- This is the spine of an upright milling ram. Guide rails and feed screw bear on its rear face. Datum: the ram's centre line, with heights from its lower end.
- In front: a square tube, 250 mm wide with 8 mm walls, from 45 to 1985 mm. Below: an end flange whose top is at 45 mm.
- Two size 35 rails at ±110 mm, from 45 to 1765 mm: M8 every 80 mm from 65 mm up, each rail pushed against a row of 6 mm dowels.
- Two screw housings: M10 at ±55 mm, heights 565, 595, 1745 and 1775. The upper one has 12 mm dowels at ±30 mm, height 1760.
- Limit switches: M4 at ±13 mm, heights 675 and 1665.
- Motor leads pass through at 2220 mm, in a 36 mm grommet.
- Sheet covers: inner faces at ±150 mm, lid at 2328 mm, M5 screws from the sides.
- Peak screw thrust: 16 kN at the upper housing.
- 30 a year.

Everything that guides the ram sits on one face, so that face must be flat after welding. I saw the plate from 300 x 25 flat bar in S235, weld it to the tube, weld on the end flange and the tube's lug pads as well, and have the whole ram stress relieved. The seat is brought down to 20 mm, the last of it by grinding, and the holes are drilled only then, because the weld pulls the plate out of true.

It runs from the flange at 45 mm to 2320 mm, just under the lid. That is 335 mm beyond the tube, so that the 36 mm hole for the motor leads and the upper cover screws still find metal.

The rails cover 93 to 127 mm from the centre, right over the tube's side walls at 117 to 125 mm, so guide forces go straight into those walls. The 300 mm width fills the space between the covers, and their M5 screws go into its edges.

Two 12 mm dowels take the thrust: 16,000 / (2 x 113) = 71 MPa. At 20 mm thick, the plate has room for 15 mm of M10 thread, one and a half diameters.

The part in FreeCAD (millimetres):

```python
"""Ram back plate. Its rail seat is y = 0."""

import FreeCAD as App
import Part
from FreeCAD import Vector


def both(half, about=0):
    return about - half, about + half


def row(pitch, count, about=0):
    return [about + pitch * (k - (count - 1) / 2) for k in range(count)]


def grid(us, vs):
    return [(u, v) for u in us for v in vs]


PITCH = {3: 0.5, 4: 0.7, 5: 0.8, 6: 1, 8: 1.25, 10: 1.5, 12: 1.75, 16: 2, 20: 2.5, 24: 3}
Z_RANGE = (-330, 570)
RAM_Z = 1570
GUIDES = {
    45: dict(w=45, h=38, pitch=105, m=12, sink=17, block=(120, 140, 60), holes=(100, 80), thread=18, cartridge=18),
    35: dict(w=34, h=29, pitch=80, m=8, sink=12, block=(70, 112, 55), holes=(50, 50), thread=12, cartridge=16),
    15: dict(w=15, h=15, pitch=120, m=4, sink=4.5, block=(34, 60, 28), holes=(26, 26), thread=5, cartridge=0),
}
Z_RAIL = (35, 1720, 22)
PIN = 6
RAIL_PIN_DEPTH, RAIL_PIN_PITCH = 10, 530  # each main rail is clamped against a row of them while it is screwed down
END_ROOM, OVERRUN = 110, 5  # from a housing to the nut bracket's middle at the end of the travel; on from there to the limit switch
Z_SPAN = Z_RANGE[1] - Z_RANGE[0] + 2 * END_ROOM
NUT_BRACKET_L = 80
THRUST_PIN = 12
HOUSING_PINS = grid(both(30), (30,))
HOUSING_FEET = grid(both(55), (15, 45))
LIMIT_Z, LIMIT_HOLES = NUT_BRACKET_L / 2 + OVERRUN - END_ROOM, both(13)
SADDLE_Z = 2205
Z_GAUGE = 220
Z_NUT_AT = (0, 655)
Z_THRUST_Z = SADDLE_Z + Z_NUT_AT[1] - RAM_Z - Z_RANGE[0] + END_ROOM
RAM_BACK = (300, 20, 2275)
RAM_COVER_H = 1990
RAM_COVER_SCREWS, RAM_CAP_SCREWS = row(460, 5, 1020), (40, 290)
ADAPTER_T = 24
RAM_FLANGE_T = 21
RAM_FOOT = ADAPTER_T + RAM_FLANGE_T
Z_RAIL_Z = RAM_FOOT + Z_RAIL[1] / 2
OUTLET_D = 36
OUTLET_Z = 2220
WAYS = {"+x": (1, 0, 0), "-x": (-1, 0, 0), "+y": (0, 1, 0), "-y": (0, -1, 0), "+z": (0, 0, 1), "-z": (0, 0, -1)}


def spots(face, level, points):
    """Places on the face that looks along `face`, each with the direction that points out of the metal."""
    k = "xyz".index(face[1])
    return [(Vector(*p[:k], level, *p[k:]), Vector(*WAYS[face])) for p in points]


def around(centres, pattern):
    return [(u + a, v + b) for u, v in centres for a, b in pattern]


def drill(part, places, d, depth):
    return part.cut([Part.makeCylinder(d / 2, depth, point, out * -1) for point, out in places])


def blind(part, places, d, depth):
    """A hole that ends in the point of a 118 degree drill."""
    part = drill(part, places, d, depth)
    return part.cut([Part.makeCone(d / 2, 0, 0.3 * d, point - out * depth, out * -1) for point, out in places])


def tap(part, places, m, depth):
    """A blind thread, drilled three pitches deeper."""
    part = blind(part, places, round(m - PITCH[m], 1), depth + 3 * PITCH[m])
    return drill(part, places, m, depth)


def rail_holes(size, length, count):
    return grid((0,), row(GUIDES[size]["pitch"], count))


def rail_pins(size, length, _):
    return grid((-(GUIDES[size]["w"] + PIN) / 2,), row(RAIL_PIN_PITCH, length // RAIL_PIN_PITCH + 1))


w, t, length = RAM_BACK
ends = (Z_THRUST_Z, 1), (Z_THRUST_Z - Z_SPAN, -1)
piece = Part.makeBox(w, t, length, Vector(-w / 2, -t, RAM_FOOT))
piece = drill(piece, spots("+y", 0, around(grid(both(Z_GAUGE / 2), (Z_RAIL_Z,)), rail_holes(*Z_RAIL))), 8, t)
piece = blind(piece, spots("+y", 0, around(grid(both(Z_GAUGE / 2), (Z_RAIL_Z,)), rail_pins(*Z_RAIL))), PIN, RAIL_PIN_DEPTH + 2)
piece = drill(piece, spots("+y", 0, [(x, at + way * z) for at, way in ends for x, z in HOUSING_FEET]), 10, t)
piece = drill(piece, spots("+y", 0, around([(0, Z_THRUST_Z)], HOUSING_PINS)), THRUST_PIN, t)
piece = drill(piece, spots("+y", 0, [(0, OUTLET_Z)]), OUTLET_D, t)
piece = tap(piece, spots("+y", 0, [(x, at + way * LIMIT_Z) for at, way in ends for x in LIMIT_HOLES]), 4, 10)
for face, x in zip(("-x", "+x"), both(w / 2)):
    piece = tap(piece, spots(face, x, grid((-t / 2,), [*RAM_COVER_SCREWS, *(RAM_COVER_H + z for z in RAM_CAP_SCREWS)])), 5, 10)

result = piece
Part.show(result)
```
